This is the root of a robot finger: it hinges the finger sideways and houses that hinge's worm. Take the hinge as y, with z toward the fingertip. Two bushes, 6 mm outside with 0.03 mm of interference, sit with their outer faces at y = -4.8 and 12.2, where each has a 0.4 mm cone; the knuckle block and a worm wheel of 4.4 mm radius turn between them. The worm runs along z at x = -6.4, y = 8.2. It needs 6 mm of diameter, or 6.3 above z = 3.3, and its thrust bearing seats at z = -3.8. The shaft's end runs in a guide, whose 2.8 mm spigot fills a hole in the 0.8 mm floor there. A 10 mm gearmotor stands at x = 0, y = 6.4 with its face at z = 9. Its pinion, 8.7 mm across, starts at z = 5.6 and meshes with a gear on the worm's shaft. The next piece of the finger bears at z = 10, held by M1.6 screws at x = ±5.3, y = 2.3. A driver board enters from -x and needs y = -2.9 to 0.7. An M1.4 screw from the -y side holds it at x = 0, z = 7.9; its 2.5 mm head is sunk and bears on 0.9 mm of wall. Neighbouring fingers leave x = -12 to 9. Worm thrust peaks at 260 N, and pressing puts 92 N on each bush. Make 1,200 a year.

Two axes at right angles have to hold their distance for the worm to mesh, so bushes and worm share one piece. It is milled from 7075-T6.

The two lugs are 1.9 mm thick, with round ends of 4 mm radius. Beside the 6 mm bush, each has two necks of 1 x 1.9 mm. The back bush is next to the worm and takes most: 260 x 12 / 15.1 + 92 = 299 N, or 79 MPa in its necks. The bush's interference presses on its seat with about 49 MPa, which adds 49 x 3 / 1 = 147 MPa. Together that is 226 MPa, under half of the alloy's yield of about 500. The space between the lugs is open, so that the wheel goes in from the side and the block from below.

The worm's case is a 7.8 mm cylinder that stands out to x = -10.3, inside the room. Its wall is 0.9 mm round the 6 mm chamber and 0.75 mm round the wider part. The chamber is bored from the z = 10 face, like the pinion's 9.1 mm room and the motor's seat. That seat is only 1 mm deep, enough to centre the motor; the next pieces hold the rest.

The board's slot opens to -x and to the z = 10 face, where a cutter reaches it.

The model, in FreeCAD:

```python
"""Swing head. The root of a finger: two lugs round the knuckle block, the swing worm's case and the spur pair's room. The hinge is y."""

import math
import FreeCAD as App
import Part
from FreeCAD import Vector

GLUE_GAP = 0.03
LEAD_IN = 0.3  # on seats
END_WALL = 0.8
SPIGOT_WALL = 0.4
THRUST_T = 1.5
WHEEL_TEETH = 20


class Drive:
    """The sizes of one worm stage. In its plain layout the worm lies along z, `centres` behind the wheel, and the gearmotor follows toward -z.
    In this part the worm lies as far toward -x, and the gearmotor stands toward +z and drives it through the spur pair."""

    def __init__(self, module, worm_d, worm_half, teeth, pilot, motor_d):
        self.motor_d = motor_d
        self.centres = (worm_d + module * teeth) / 2
        self.chamber_d = worm_d + 2 * module + 0.7
        self.spigot_d = pilot + 2 * SPIGOT_WALL
        self.seat = worm_half + THRUST_T  # from the worm's middle to the floor of its chamber
        self.end = self.seat + END_WALL
        self.slot_floor = module * (teeth / 2 + 1) + 0.2


SMALL = Drive(module=0.4, worm_d=4.8, worm_half=2.3, teeth=WHEEL_TEETH, pilot=2, motor_d=10)
MOTOR_Y = SMALL.centres
WIDTH = 14
DORSAL = 12.2
CHANNEL_W, CHANNEL_H, CHANNEL_Y, CHANNEL_R = 9.5, 3.6, -1.1, 1.1  # the driver board lies against its closed side; the other is the slot for its flex
STACK_X, STACK_Y, STACK_HOLE = 5.3, 2.3, 1.7  # the two long screws of each stack
SHOULDER, HEAD_FOOT = -4.7, -9
HEAD_END = SMALL.end
BOSS_R = 4
BUSH_D = 6
BUSH_CONE = 0.4
SWING_WORM = (-SMALL.centres, 8.2)
SWING_LUGS = ((-4.8, -2.9), (10.3, DORSAL))
SWING_R, SWING_CASE_R = 3, 3.9
SWING_TOP = 10
SWING_SHOULDER = -SHOULDER
PINION_Z = 5.6
PINION_ROOM = 9.1
SWING_FRONT = 9
SWING_CHAMBER = 6
SWING_BUSH_Z = 3.3
DRIVER_END = -5
NUT_BACK = 1.9
DRIVER_GRIP = 0.9
DRIVER_HOLE, DRIVER_SINK = 1.6, 2.8


def disc(d, centre, z, height):
    """A round bar along z, from that level up."""
    return Part.makeCylinder(d / 2, height, Vector(centre[0], centre[1], z))


def box(u0, u1, v0, v1, low=0, high=None):
    """A rectangle whose lower and upper corners have those radii."""
    high = low if high is None else high
    corners = (
        (u0 + low, v0 + low, low, 180),
        (u1 - low, v0 + low, low, 270),
        (u1 - high, v1 - high, high, 0),
        (u0 + high, v1 - high, high, 90),
    )
    arcs = []
    for u, v, radius, start in corners:
        angles = [math.radians(start + a) for a in (0, 45, 90)]
        arcs.append([Vector(u + radius * math.cos(a), v + radius * math.sin(a), 0) for a in angles])
    edges = []
    for i, (p, q, r) in enumerate(arcs):
        edges.append(Part.LineSegment(arcs[i - 1][2], p).toShape())
        if corners[i][2]:
            edges.append(Part.Arc(p, q, r).toShape())
    return Part.Face(Part.Wire(edges))


def seat(d, depth, at, into, lead_in=LEAD_IN):
    """A round seat with its lead-in."""
    cone = Part.makeCone(d / 2 + lead_in, d / 2, lead_in, at, into)
    return cone.fuse(Part.makeCylinder(d / 2, depth - lead_in, at + into * lead_in, into))


def bush_seat(depth, at, into):
    """Its lead-in is the shoulder for the bush's cone."""
    return seat(BUSH_D, depth, at, into, BUSH_CONE)


def channel():
    """The board's room, open toward -x."""
    return box(-WIDTH, CHANNEL_W / 2, CHANNEL_Y - CHANNEL_H / 2, CHANNEL_Y + CHANNEL_H / 2, CHANNEL_R)


def motor_seat(face, depth, way=1, drive=SMALL):
    """Takes a motor or reducer; it opens at z = face."""
    return seat(drive.motor_d + GLUE_GAP, depth, Vector(0, drive.centres, face), Vector(0, 0, way))


STACK = [(-STACK_X, STACK_Y), (STACK_X, STACK_Y)]
UPSIDE_DOWN = App.Placement(Vector(0, 0, SWING_TOP + HEAD_FOOT), App.Rotation(Vector(0, 1, 0), 180))  # the swing drive's stack, in a first segment
DRIVER = App.Placement(Vector(0, CHANNEL_Y, DRIVER_END), App.Rotation())
DRIVER_SEAT = Vector(0, -CHANNEL_H / 2 - DRIVER_GRIP, -NUT_BACK)


def driver_screw_hole(driver):
    """Through the floor of a board's slot, with the head sunk."""
    hole = Part.makeCylinder(DRIVER_HOLE / 2, DRIVER_GRIP, DRIVER_SEAT, Vector(0, 1, 0))
    sink = Part.makeCylinder(DRIVER_SINK / 2, WIDTH, DRIVER_SEAT, Vector(0, -1, 0))
    return [s.transformed(driver.toMatrix()) for s in (hole, sink)]


(palm0, palm1), (back0, back1) = SWING_LUGS
height = HEAD_END + SWING_SHOULDER

part = disc(2 * SWING_CASE_R, SWING_WORM, -HEAD_END, height)
part = part.cut(Part.makeBox(SMALL.slot_floor, DORSAL, height, Vector(-SMALL.slot_floor, 0, -HEAD_END)))

solids = [
    Part.makeBox(
        -SMALL.slot_floor - SWING_WORM[0],
        SWING_WORM[1] + SWING_CASE_R - back0,
        height,
        Vector(SWING_WORM[0], back0, -HEAD_END),
    ),
    Part.makeBox(SMALL.slot_floor, back1 - back0, BOSS_R + SWING_SHOULDER, Vector(-SMALL.slot_floor, back0, -BOSS_R)),
]
for y0, y1 in SWING_LUGS:
    lug = box(-BOSS_R, BOSS_R, -BOSS_R, SWING_SHOULDER, BOSS_R - 0.01, 0).extrude(Vector(0, 0, y1 - y0))
    lug.Placement = App.Placement(Vector(0, y1, 0), App.Rotation(Vector(1, 0, 0), 90))
    solids.append(lug)
head = box(-WIDTH / 2, WIDTH / 2, palm0, back1, SWING_R).extrude(Vector(0, 0, SWING_TOP - SWING_SHOULDER))
head.translate(Vector(0, 0, SWING_SHOULDER))
solids.append(head)
solids.append(disc(2 * SWING_CASE_R, SWING_WORM, SWING_SHOULDER, SWING_TOP - SWING_SHOULDER))
for solid in solids:
    part = part.fuse(solid)
part = part.removeSplitter()

slot = channel().extrude(Vector(0, 0, SWING_TOP))  # the swing drive's slot
slot.translate(Vector(0, 0, SWING_SHOULDER))

cuts = [
    motor_seat(SWING_TOP, SWING_TOP - SWING_FRONT, -1),
    disc(PINION_ROOM, (0, MOTOR_Y), PINION_Z - 0.1, SWING_TOP),
    disc(SWING_CHAMBER, SWING_WORM, -SMALL.seat, SWING_TOP),
    disc(SMALL.chamber_d, SWING_WORM, SWING_BUSH_Z, SWING_TOP),
    disc(SMALL.spigot_d, SWING_WORM, -HEAD_END, HEAD_END),
    slot,
]
cuts += [disc(STACK_HOLE, centre, SWING_SHOULDER, SWING_TOP) for centre in STACK]
cuts += [
    bush_seat(3, Vector(0, palm0, 0), Vector(0, 1, 0)),
    bush_seat(3, Vector(0, back1, 0), Vector(0, -1, 0)),
]
cuts += driver_screw_hole(UPSIDE_DOWN * DRIVER)
for tool in cuts:
    part = part.cut(tool)

result = part.removeSplitter()
Part.show(result)
```
